This gear takes power for a model helicopter's tail from the mast. It sits on a hardened sleeve, 6 mm outside, and one M2 cross bolt ties gear, sleeve and mast together. Heights are from the sleeve's lower end: the bolt's axis is at 3 mm, and near the mast another hub turns at 8.4 mm. It meshes with a 25-tooth pinion of module 0.5, whose teeth run from 6.3 to 9.8 mm and whose shaft is 33.5 mm from the mast. The mast turns at 2,600 rpm and gives this drive up to 0.22 N m. It should run quietly without grease. We make 800 a year, and a mould can't have slides.

A centre distance of 33.5 mm at module 0.5 means 134 teeth in all, so this gear has 109. The tooth load is 0.22 / 0.02725 = 8 N, which suits acetal, and acetal runs dry against a metal pinion. Moulding gives teeth, web and hub in one shot from a two-part mould. The bolt's hole lies across the draw, so it is drilled afterwards in a jig.

The teeth are 3.5 mm wide and start at 6.3 mm, level with the pinion's. The web is 2 mm thick and so ends at 8.3 mm, under the turning hub. Six 12 mm windows lighten it, and a fillet leads into the rim.

The hub hangs below the web, down to the sleeve's end. It is a rounded block, 9 mm across its flats, so the bolt's head and nut seat squarely. The bolt presses on about 1.5 mm of acetal each side, near 10 MPa.

CAD program (CadQuery, mm):

```python
"""Tail drive gear. Here z = 0 is the underside of teeth and web, 6.3 mm above the sleeve's lower end."""

from math import acos, cos, degrees, pi, radians, sin, tan
import cadquery as cq

module, backlash = 0.5, 0.06
drive_teeth = 109
web_t = 2
gear_rim = 2.8
sleeve_d = 6
drive_gear_z, drive_gear_face = 6.3, 3.5
drive_hub_z, drive_hub_flat, gear_bolt_z = 0, 4.5, 3


def polar(radius, angle):
    return radius * cos(radians(angle)), radius * sin(radians(angle))


def gear_outline(sketch, teeth):
    """Involute teeth, 20 degrees, the first one on +X."""
    pitch, slope = module * teeth / 2, radians(20)
    base, tip, root = pitch * cos(slope), pitch + module, pitch - module * 1.25
    middle = (root + tip) / 2
    involute = lambda r: tan(acos(min(base / r, 1))) - acos(min(base / r, 1))
    half = lambda r: degrees((module * pi / 2 - backlash) / (2 * pitch) + involute(pitch) - involute(r))
    step = 360 / teeth
    for k in range(teeth):
        start = polar(root, k * step - half(root))
        sketch = sketch.lineTo(*start) if k else sketch.moveTo(*start)
        sketch = (
            sketch.threePointArc(polar(middle, k * step - half(middle)), polar(tip, k * step - half(tip)))
            .lineTo(*polar(tip, k * step + half(tip)))
            .threePointArc(polar(middle, k * step + half(middle)), polar(root, k * step + half(root)))
        )
    return sketch.close()


def web(teeth, windows):
    """A moulded gear's web with six round windows (radius, diameter); it runs into the rim with a fillet."""
    rim = module * teeth / 2 - gear_rim
    disc = (
        cq.Workplane("XZ")
        .moveTo(0, 0)
        .lineTo(rim + 0.5, 0)
        .lineTo(rim + 0.5, web_t + 1.5)
        .lineTo(rim, web_t + 1.5)
        .lineTo(rim, web_t + 0.8)
        .tangentArcPoint((rim - 0.8, web_t), relative=False)
        .lineTo(0, web_t)
        .close()
        .revolve(360, (0, 0), (0, 1))
    )
    openings = cq.Workplane("XY").polarArray(windows[0], 30, 360, 6).circle(windows[1] / 2).extrude(web_t)
    return disc.cut(openings)


def toothed_rim(teeth, face):
    sketch = cq.Workplane("XY").circle(module * teeth / 2 - gear_rim)
    return gear_outline(sketch, teeth).extrude(face)


hub = (
    cq.Workplane("XY")
    .rect(10, 2 * drive_hub_flat)
    .extrude(drive_hub_z - drive_gear_z)
    .edges("|Z")
    .fillet(2.8)
)
sleeve_bore = cq.Workplane("XY").circle((sleeve_d + 0.04) / 2).extrude(10, both=True)
bolt_hole = (
    cq.Workplane("XZ", origin=(0, drive_hub_flat, gear_bolt_z - drive_gear_z))
    .circle(2.1 / 2)
    .extrude(2 * drive_hub_flat)
)

result = (
    web(drive_teeth, (16, 12))
    .union(hub)
    # the hub's foot, where it meets the web
    .edges(cq.selectors.BoxSelector((-6, -6, -0.01), (6, 6, 0.01), boundingbox=True))
    .fillet(0.8)
    .cut(sleeve_bore)
    .cut(bolt_hole)
    .union(toothed_rim(drive_teeth, drive_gear_face))
)
```
